If an electric cylinder's limit switch fails, this piece must stop the ram at the inner end of its stroke: it arrives at 333 mm/s with about 150 J in the drive and some 3 kN of load behind it. It is glued centrally to a flat steel face inside a 90 mm bore, round a 32 mm ball screw that must stay free, and is struck by a flat steel ring of 86 mm outside and 34 mm inside diameter. From first touch the ram may travel less than 12 mm before other parts meet, and the force should stay below about 40 kN; 72 are needed a year.

Rubber-like material hardly changes volume, so the ring needs somewhere to bulge. I make it 78 mm outside and 42 mm inside, which leaves 6 mm to the bore and 5 mm to the screw.

Squeezed by 11 mm from its 30 mm thickness, its 3,393 mm² must spread to 3,393 × 30/19 = 5,360 mm². The space between screw and bore is 5,560 mm², so it just fits. A ring that filled the space from the start would act almost as a solid block.

Polyurethane of 90 Shore A should take the blow in about 11 mm at 35 kN, to be confirmed by a drop test. That leaves only 1 mm of the permitted travel. The ring is plain, turned from tube with its edges broken, since 72 a year would not pay for a mould.

CAD program (OpenSCAD, mm):

```openscad
// Buffer.

$fn = 96;

EDGE = 0.8;
BUFFER_D = 78;
BUFFER_BORE = 42;
BUFFER_T = 30;

// The half section (r, z) of a turned ring, counter-clockwise, with its corners broken.
module half_section(d, bore, t, edge = EDGE) {
    outer = d / 2;
    inner = bore / 2;
    polygon([
        [inner + edge, 0],
        [outer - edge, 0],
        [outer, edge],
        [outer, t - edge],
        [outer - edge, t],
        [inner + edge, t],
        [inner, t - edge],
        [inner, edge]
    ]);
}

module buffer() {
    rotate_extrude()
        half_section(BUFFER_D, BUFFER_BORE, BUFFER_T);
}

buffer();
```
